What keeps a hi-hat cymbal from dropping off its stem is this part. The stem is 11 mm in diameter with a groove 9 mm in diameter and 3.5 mm wide. Sliding the part 7 mm sideways must change it from holding the stem to letting the full 11 mm through.

Datum: the stem's axis in the holding position, x along the slide; to release, the part moves toward +x. From above, a plastic roof with an 11.3 mm hole presses on it with up to 300 N, which it passes to the groove's lower shoulder. It also ties together the two plastic ends of a thumb switch, each held by an M2 screw from below, at x 9.6 and x -16.6. The ends are rounded to 13.7 mm radius, about x 0 and x -7, and must hide its edges; its top lies bare and flush in them. The switch's body is 19.6 mm wide. Damp and sweat are normal. Make 10,000 a year.

A keyhole does both jobs. Its 9.2 mm slot holds the groove, and an 11.8 mm hole centred at x -7 comes over the stem after 7 mm of travel.

In the holding position the slot's edges overlap the stem's shoulder by about 18 mm², so 300 N gives 17 MPa. Mild steel DC01, 2.5 mm thick and zinc-plated, is ample, and leaves 1 mm of play in the groove.

The plate is pierced and blanked. At 17 mm wide it keeps 2.6 mm beside the large hole, just over one thickness, which piercing needs. The two M2 holes are narrower than the sheet is thick, so they are drilled and tapped afterwards.

Both ends have the same tapered nose with rounded corners, reaching 12.6 mm from the centre of each plastic end, so about 1 mm of plastic covers them.

The part in FreeCAD (millimetres):

```python
"""Lock plate."""

import FreeCAD as App
import Part
from FreeCAD import Vector

PLAY = 0.2
THROW = 7
PLATE_T, PLATE_W, PLATE_END, PLATE_NOSE, KEYHOLE_D = 2.5, 17, 12.6, (9.4, 3), 11.8  # lock plate
SCREW_X = 9.6
SCREW_D = 2
SCREWS_X = (-THROW - SCREW_X, SCREW_X)
PLATE_HALF = [(PLATE_NOSE[0], -PLATE_W / 2), (PLATE_END, -PLATE_NOSE[1]), (PLATE_END, PLATE_NOSE[1]), (PLATE_NOSE[0], PLATE_W / 2)]
PLATE_OUTLINE = PLATE_HALF + [(-THROW - x, -y) for x, y in PLATE_HALF]
GROOVE_D = 9


outline = Part.makePolygon([Vector(x, y, 0) for x, y in PLATE_OUTLINE + PLATE_OUTLINE[:1]])
plate = Part.Face(outline).extrude(Vector(0, 0, PLATE_T))

upright = [e for e in plate.Edges if e.BoundBox.ZLength > PLATE_T / 2]
plate = plate.makeFillet(2, [e for e in upright if abs(e.CenterOfMass.y) > PLATE_W / 2 - 0.01])

upright = [e for e in plate.Edges if e.BoundBox.ZLength > PLATE_T / 2]
half_length = PLATE_END + THROW / 2
plate = plate.makeFillet(6, [e for e in upright if abs(e.CenterOfMass.x + THROW / 2) > half_length - 0.01])

keyhole = Part.makeCylinder(KEYHOLE_D / 2, PLATE_T + 2, Vector(-THROW, 0, -1))

# the groove starts inside the keyhole and ends round at the origin
r = (GROOVE_D + PLAY) / 2
a, b = Vector(-THROW, -r, -1), Vector(0, -r, -1)
c, d = Vector(0, r, -1), Vector(-THROW, r, -1)
groove_wire = Part.Wire([
    Part.LineSegment(a, b).toShape(),
    Part.Arc(b, Vector(r, 0, -1), c).toShape(),
    Part.LineSegment(c, d).toShape(),
    Part.LineSegment(d, a).toShape(),
])
groove = Part.Face(groove_wire).extrude(Vector(0, 0, PLATE_T + 2))

plate = plate.cut(keyhole).cut(groove)
for x in SCREWS_X:
    plate = plate.cut(Part.makeCylinder(SCREW_D / 2, PLATE_T + 2, Vector(x, 0, -1)))

result = plate.removeSplitter()
Part.show(result)
```
